Under a drone's nose, this housing encloses the battery's distribution bars and a voltage converter. Datum: its back face at mid-width, at the underside of the deck it hangs from; distances forward and down.

- Deck: M4 screws at ±107 mm across, 6 and 103 mm forward. Silicone sealant shuts the joint.
- A separate lid with a flat gasket closes it 113 mm below the deck. The lid needs screws close enough not to bow.
- Five leads leave backward on each side of the middle, between 17 and 82 mm out and 86 mm below the deck. Each group passes through a rubber seal 88 mm wide, 44 mm high and 6 mm thick, which is parted in two halves along the leads and slid in from below.
- The converter is screwed to the deck and gives up to 180 W; count on 20 W of heat, which reaches this housing through the deck and the air inside. The lowest 33 mm of the front stand in the open air; a cover hides the rest.
- Room: 230 mm wide, and 121 mm forward of the back face.
- IP56, chemical spray. 500 a year.

The case is a ring of wall, open to the deck above and the lid below, with the same section all the way down. That makes it a 113 mm length of extrusion, in 6063-T6, which fills thin fins well.

The walls are 3 mm. Twenty fins on the front stand 9 mm proud and shed the converter's heat, chiefly at their open lower ends. With them the case measures 226 × 118 mm.

Seven round screw bosses run the full height inside. The four in the corners are tapped at both ends, for deck and lid. The other three, two in front and one at the back, serve only the lid and shorten the gasket's spans.

Two notches, 88 mm wide and 44 mm high, are milled in the back wall and open downward, so the seals slide in round leads that already have their lugs. The 12 mm post left between them carries the rear middle screw.

The model, in build123d:

```python
"""Power case, in the drone's coordinates: forward is -Y, up is +Z, and the brief's datum lies at (0, -420, 398)."""

import math
from build123d import *

PITCH = {3: 0.5, 4: 0.7, 5: 0.8, 6: 1.0, 8: 1.25, 10: 1.0, 16: 1.5, 24: 1.5, 30: 1.5}  # ISO 261; from M10 they are fine
MILL_R = 6.5
CASE_HALF = 113
CASE_Y = (-538, -420)
CASE_Z = (285, 398)
CASE_WALL, CASE_FIN, CASE_FINS = 3, (9, 2.6), 20
CASE_BOLTS = [(x, y) for x in (-107, 107) for y in (-523, -426)]
SEAL_X = (6, 94)
SEAL_H = 44
LID_BOLTS = CASE_BOLTS + [(-50, -523), (50, -523), (0, -426)]  # so close that the gasket can't bow the lid
X, Y, Z = Vector(1, 0, 0), Vector(0, 1, 0), Vector(0, 0, 1)
sin, cos, tan = (lambda a, f=f: f(math.radians(a)) for f in (math.sin, math.cos, math.tan))


def outline(corners, plane=Plane.XY, inset=0):
    """A sketch from corners (x, y) or (x, y, radius), drawn in by inset all round."""
    if sum(a[0] * b[1] - b[0] * a[1] for a, b in zip(corners, corners[1:] + corners[:1])) < 0:
        corners = corners[::-1]
    points, arcs = [Vector(c[0], c[1]) for c in corners], []
    for k, (p, corner) in enumerate(zip(points, corners)):
        come, go = (p - points[k - 1]).normalized(), (points[(k + 1) % len(points)] - p).normalized()
        turn = math.atan2(come.cross(go).Z, come.dot(go))
        inward, side = Z.cross((come + go).normalized()), math.copysign(1, turn)
        p += inward * (inset / math.cos(turn / 2))
        r = max(corner[2] - side * inset, 0) if len(corner) > 2 else 0
        reach = r * abs(math.tan(turn / 2))
        arcs.append((p - come * reach, p + inward * (side * r * (1 / math.cos(turn / 2) - 1)), p + go * reach))
    edges = []
    for arc, after in zip(arcs, arcs[1:] + arcs[:1]):
        if (arc[2] - arc[0]).length > 1e-6:
            edges.append(Edge.make_three_point_arc(*arc))
        if (after[0] - arc[2]).length > 1e-6:
            edges.append(Edge.make_line(arc[2], after[0]))
    return plane * Face(Wire(edges))


def rect(x0, x1, y0, y1, r=0):
    return [(x, y, r) if r else (x, y) for x, y in ((x0, y0), (x1, y0), (x1, y1), (x0, y1))]


def lifted(points, z):
    return [(x, y, z) for x, y in points]


def seat(point, way):
    """The place of a screw or hole that starts at point and goes in along way."""
    way = Vector(way).normalized()
    return Plane(Vector(point), x_dir=(Y if abs(way.X) > 0.7 else X).cross(way).cross(way) * -1, z_dir=-way).location


def tap_blind(points, way, d, depth):
    """A blind thread, with its tap drill three pitches deeper."""
    core, deep = round(d - PITCH[d] + 0.01, 1) / 2, depth + 3 * PITCH[d]
    hole = Solid.revolve(outline([(0, 0), (d / 2, 0), (d / 2, -depth), (core, -depth), (core, -deep), (0, -deep - core / tan(59))], Plane.XZ), 360, Axis.Z)
    add([seat(p, way) * hole for p in points], mode=Mode.SUBTRACT)


def slab(corners, plane, start, end, inset=0):
    return Solid.extrude(outline(corners, plane.offset(start), inset), plane.z_dir * (end - start))


CASE_FRONT = CASE_Y[0] + CASE_FIN[0]


def case_profile():
    with BuildSketch() as profile:
        add(outline(rect(-CASE_HALF, CASE_HALF, CASE_FRONT, CASE_Y[1], 4)))
        with Locations((0, CASE_FRONT)), GridLocations(2 * (CASE_HALF - 6) / (CASE_FINS - 1), 0, CASE_FINS, 1):
            RectangleRounded(CASE_FIN[1], 2 * CASE_FIN[0], 1.2)
        add(outline(rect(-CASE_HALF, CASE_HALF, CASE_FRONT, CASE_Y[1], 4), inset=CASE_WALL), mode=Mode.SUBTRACT)
        with Locations(*LID_BOLTS):
            Circle(4.8)
    return profile.face()


with BuildPart() as case:
    extrude(Plane.XY.offset(CASE_Z[0]) * case_profile(), CASE_Z[1] - CASE_Z[0], dir=Z)
    for side in (1, -1):
        add(slab(rect(*(side * x for x in SEAL_X), CASE_Z[0] - 10, CASE_Z[0] + SEAL_H, MILL_R), Plane.XZ, -CASE_Y[1], CASE_WALL + 0.5 - CASE_Y[1]), mode=Mode.SUBTRACT)
    tap_blind(lifted(LID_BOLTS, CASE_Z[0]), Z, 4, 10)
    tap_blind(lifted(CASE_BOLTS, CASE_Z[1]), -Z, 4, 10)

result = case.part
```
